Turbopump housing: holds motor and bearings, collects the exhaust and sheds 15 W to still air. Vacuum inside. Datum: base plane, axis.

Motor Ø40, z27–47, shrunk in; windings Ø32, z22–52, leads coiled above. Lower bearing carrier Ø40.36 to z19, flange Ø44, z4.5–7.5. Cover Ø66×4.5 below; three M3 from 30° and three M4 from 90° on Ø56. Upper bearing liner Ø21, z74–82.5, on two 1 mm O-rings; lead guard rim Ø17.8 beneath. Thermistor Ø3×12 at 55°, radius 12, top z72. Rotor Ø69.2 from z68.7, hollow Ø33 below. Casing Ø88/Ø76 seated at z63.5; six M3 on Ø82 at 4.5, 67.5, 112.5, 175.5, 211.5, 328.5°. Stators Ø73.8 from z72. Exhaust M15×1 at 90°, z36.9, face radius 42. Six-wire socket at 27°, z52.5, same radius, four M2.5 on 16 square. Water, 4 bar: G1/8 at x±15, y−33.3, z53.4. Keys 4.8 wide reach radius 39 at 49.5, 130.5, 229.5, 310.5°, below z11.5. 1,200 yearly.

Heat, a gas duct and side ports in one vacuum-tight piece point to a casting. A356 conducts well and fills thin fins; investment casting gives them directly, and 1,200 a year pays for the wax tool. Bores, seats and ports are machined afterwards, and 8 µm of nickel covers the cast skin.

Forty fins, 11 mm deep, start about 1.3 mm thick at the base and thicken upward with 0.8° of draft. Their gaps take the four keys. Beneath the water passage and the casing screws the gaps stop at z 43.5, which leaves solid metal there.

A Ø30 column carries the upper bearing inside the hollow rotor, with 1.5 mm of clearance. Round it lies a ring chamber with its floor at z 65. From there a Ø10 duct drops to the exhaust port, 3 mm outside the motor bore. A Ø3 breather joins the motor room to the chamber, so that room is pumped too.

The part in build123d (millimetres):

```python
"""Body."""

import math
from build123d import *

BODY_R = 44
SEAM = 63.5
FINS, FIN_ROOT, FIN_TIP, FIN_DRAFT, FIN_Z = 40, 33, 1.3, 0.8, 0.3
WATER_Y, WATER_Z, WATER_BLOCK, WATER_RELIEF, WATER_BORE, G18, G18_DEEP = -33.3, 53.4, 30, 17, 8.8, 9.728, 10  # G 1/8
FORE_ANGLE = 90
FORE_Z = 36.9
DUCT_R = 28
DUCT_D = 10
DUCT_Z = 29
BREATHER_R, BREATHER_D = 17, 3  # the motor room empties past the upper bearing
SOCKET_ANGLE, SOCKET_Z, WIRE_HOLE = 27, 52.5, 8
SOCKET_W = 21
SOCKET_PITCH = 16
SOCKET_TAP = 7
LEAD_ROOM, LEAD_DEEP, LEAD_FUNNEL, SOCKET_SEAL = 12, 12, 10, 16  # the wire hole's inner edge is rounded by hand
PORT_R, PORT_D, PORT_SPOT, PORT_SEAL, PORT_THREAD, PORT_DEEP = 42, 15, 21, 18.8, 11.5, 13.5  # M15 x 1
SEAL_DEEP = 1.15  # glands of the 1.5 mm O-rings
JOINT_SEAL_Z, JOINT_SEAL_W = 67, 2.2
JOINT_R = 41
JOINT_HEAD_Z = 44.5
JOINT_SLOT = 5.8
JOINT_ANGLES = (4.5, 67.5, 112.5, 175.5, 211.5, 328.5)
COVER_R, COVER_T, COVER_SCREW_R = 33, 4.5, 28
COVER_NIP = 0.05
BASE_TAPS = [(3, 30, 7), (4, 90, 8)]  # thread, first angle, depth
MOTOR_R = 20
MOTOR_Z = 27
MOTOR_L = 20
MOTOR_ROOF = 57
MOTOR_SEAT_R, ENTRY_R = MOTOR_R - 0.02, MOTOR_R + 0.2  # the stator drops into the body at 100 C
UPPER_Z = 76
SHOULDER_R, DAMPER_PLAY, DAMPER_DEEP, DAMPER_W, DAMPERS = 8, 0.06, 0.8, 1.5, (1.5, 4.5)
LINER_R = 10.5
LINER_Z = 74
LEAD_R, LEAD_L = 0.3, 0.8  # lead-ins of seats and bores
HOUSING_R, HOUSING_FLANGE = 22, 7.5
PLENUM_Z, COLUMN_R, COLUMN_TOP = 65, 15, 82.5
SENSOR_ANGLE = 55
SENSOR_R = 12
SENSOR_HOLE = 3.1
SENSOR_TOP = 72
WINDING_R = 16
GUARD_RIM_R = 8.9
GUARD_SEAT_Z = 72
GUARD_PLAY = 0.1
BORE_R = 35
RIM_R = 37
STACK_R = 38
STACK_Z = 72
LIP = 0.5
PITCH = {2.5: 0.45, 3: 0.5, 4: 0.7, 5: 0.8, 8: 1.25}
UP = (Align.CENTER, Align.CENTER, Align.MIN)


def radial(angle, r, z):
    """A place at radius r whose z axis points away from the pump's axis."""
    return Rot(0, 0, angle) * Pos(r, 0, z) * Rot(0, 90, 0)


def band(r0, r1, z0, z1):
    return [(r0, z0), (r1, z0), (r1, z1), (r0, z1)]


def turned(profile, *grooves):
    with BuildPart() as piece:
        with BuildSketch(Plane.XZ):
            Polygon(*profile, align=None)
            for groove in grooves:
                Polygon(*groove, align=None, mode=Mode.SUBTRACT)
        revolve(axis=Axis.Z)
    return piece.part


def damper_grooves(r, z):
    return [band(SHOULDER_R, r + DAMPER_DEEP, z + at - DAMPER_W / 2, z + at + DAMPER_W / 2) for at in DAMPERS]


def tapped(d, pitch, deep):
    """A blind tapped hole below z = 0, drilled three pitches deeper."""
    core, floor = (d - pitch) / 2, -deep - 3 * pitch
    return turned([(0, 0), (d / 2, 0), (d / 2, -deep), (core, -deep), (core, floor), (0, floor)])


def fin_gaps():
    """The tapered gaps between the fins; they stop under the water block, the ports and the envelope's screws."""
    gaps, half, outer = [], 180 / FINS, BODY_R + 1.5
    for i in range(FINS):
        angle = half * (2 * i + 1)
        top = (43.5 if abs(angle - 270) < 54 or angle in JOINT_ANGLES else 25 if abs(angle - FORE_ANGLE) < 18
               else 40 if abs(angle - SOCKET_ANGLE) < 18 else 60)
        low = outer * math.tan(math.radians(half)) - FIN_TIP / 2
        high = low - top * math.tan(math.radians(FIN_DRAFT))
        with BuildPart() as gap:
            with BuildSketch(Plane.YZ.offset(outer)) as section:
                Polygon((-low, -1), (low, -1), (high, top), (-high, top), align=None)
                fillet(section.vertices().group_by(Axis.Y)[-1], 1.6)
            extrude(amount=outer - FIN_ROOT, dir=(-1, 0, 0), taper=half)
            fillet(gap.faces().sort_by(Axis.X)[0].edges(), 0.5)
        gaps.append(Rot(0, 0, angle) * gap.part)
    return gaps


PILOT_R = STACK_R - 0.03
JOINT_SEAL_R = STACK_R - SEAL_DEEP
UPPER_SEAT_R = LINER_R + DAMPER_PLAY
BODY_TOP = [(BORE_R, STACK_Z), (RIM_R, STACK_Z), (RIM_R, STACK_Z + LIP), (PILOT_R - LEAD_R, STACK_Z + LIP),
            (PILOT_R, STACK_Z + LIP - LEAD_L), (PILOT_R, SEAM), (BODY_R, SEAM)]
BODY_BORE = [(COVER_R + 0.5, FIN_Z), (COVER_R + 0.5, COVER_T + COVER_NIP), (HOUSING_R + 2.1, COVER_T + COVER_NIP),
             (HOUSING_R + 2.1, COVER_T + SEAL_DEEP), (HOUSING_R + 0.1, COVER_T + SEAL_DEEP),
             (HOUSING_R + 0.1, HOUSING_FLANGE), (ENTRY_R, HOUSING_FLANGE), (ENTRY_R, MOTOR_Z - LEAD_L),
             (MOTOR_SEAT_R, MOTOR_Z), (MOTOR_SEAT_R, MOTOR_Z + MOTOR_L),
             (MOTOR_R - 1, MOTOR_Z + MOTOR_L), (MOTOR_R - 1, MOTOR_ROOF), (SHOULDER_R, MOTOR_ROOF)]
BODY_SEAT = [(SHOULDER_R, GUARD_SEAT_Z), (GUARD_RIM_R + GUARD_PLAY, GUARD_SEAT_Z), (GUARD_RIM_R + GUARD_PLAY, LINER_Z),
             (UPPER_SEAT_R, LINER_Z), (UPPER_SEAT_R, COLUMN_TOP - LEAD_L), (UPPER_SEAT_R + LEAD_R, COLUMN_TOP)]
JOINT_GROOVE = band(JOINT_SEAL_R, STACK_R, JOINT_SEAL_Z - JOINT_SEAL_W / 2, JOINT_SEAL_Z + JOINT_SEAL_W / 2)
JOINT_SCREWS = [Rot(0, 0, angle) * Pos(JOINT_R, 0) for angle in JOINT_ANGLES]
FORE_PORT, SOCKET_PORT = radial(FORE_ANGLE, PORT_R, FORE_Z), radial(SOCKET_ANGLE, PORT_R, SOCKET_Z)
SOCKET_SCREWS = GridLocations(SOCKET_PITCH, SOCKET_PITCH, 2, 2).locations
SENSOR = Rot(0, 0, SENSOR_ANGLE) * Pos(SENSOR_R, 0)

with BuildPart() as body:
    add(turned(BODY_BORE + BODY_SEAT + [(COLUMN_R, COLUMN_TOP), (COLUMN_R, PLENUM_Z), (BORE_R, PLENUM_Z)]
               + BODY_TOP + [(BODY_R, FIN_Z)], JOINT_GROOVE, *damper_grooves(LINER_R, UPPER_Z)))
    add(fin_gaps(), mode=Mode.SUBTRACT)
    for side in (-1, 1):  # water ports, each at the end of a relief for its fitting
        face = Plane.YZ.offset(side * WATER_BLOCK / 2)
        with BuildSketch(face):
            with Locations((WATER_Y - 5, WATER_Z)):
                SlotCenterToCenter(10, WATER_RELIEF)
        extrude(amount=side * BODY_R, mode=Mode.SUBTRACT)
        for d, deep in ((G18, G18_DEEP), (WATER_BORE, WATER_BLOCK / 2)):
            with BuildSketch(face):
                with Locations((WATER_Y, WATER_Z)):
                    Circle(d / 2)
            extrude(amount=-side * deep, mode=Mode.SUBTRACT)
    with BuildSketch(), Locations(*JOINT_SCREWS), Locations((2, 0)):
        SlotCenterToCenter(4, JOINT_SLOT)
    extrude(amount=JOINT_HEAD_Z, mode=Mode.SUBTRACT)
    with Locations(*JOINT_SCREWS):
        Cylinder(1.7, SEAM, align=UP, mode=Mode.SUBTRACT)
    with Locations(FORE_PORT):
        Cylinder(PORT_SPOT / 2, 5, align=UP, mode=Mode.SUBTRACT)
        Hole(PORT_SEAL / 2, SEAL_DEEP)
        Hole(PORT_D / 2, PORT_THREAD)
        Hole(PORT_D / 2 - 0.5, PORT_DEEP)
    with Locations(SOCKET_PORT):
        Box(SOCKET_W + 2, BODY_R, 5, align=UP, mode=Mode.SUBTRACT)
        Hole(SOCKET_SEAL / 2, SEAL_DEEP)
        Hole(LEAD_ROOM / 2, LEAD_DEEP)
        with Locations((0, 0, -LEAD_DEEP)):
            CounterSinkHole(WIRE_HOLE / 2, LEAD_FUNNEL / 2, PORT_R - LEAD_DEEP - WINDING_R, 90)
        with Locations(*SOCKET_SCREWS):
            add(tapped(2.5, PITCH[2.5], SOCKET_TAP), mode=Mode.SUBTRACT)
    with Locations((0, DUCT_R, DUCT_Z)):
        Cylinder(DUCT_D / 2, PLENUM_Z - DUCT_Z, align=UP, mode=Mode.SUBTRACT)
    with Locations((-BREATHER_R, 0, MOTOR_ROOF)):
        Cylinder(BREATHER_D / 2, PLENUM_Z - MOTOR_ROOF, align=UP, mode=Mode.SUBTRACT)
    with Locations(SENSOR * Pos(0, 0, MOTOR_ROOF)):
        Cylinder(SENSOR_HOLE / 2, SENSOR_TOP - MOTOR_ROOF, align=UP, mode=Mode.SUBTRACT)
    for d, start, deep in BASE_TAPS:
        with Locations((0, 0, COVER_T)), PolarLocations(COVER_SCREW_R, 3, start):
            add(Rot(180, 0, 0) * tapped(d, PITCH[d], deep), mode=Mode.SUBTRACT)

result = body.part
```
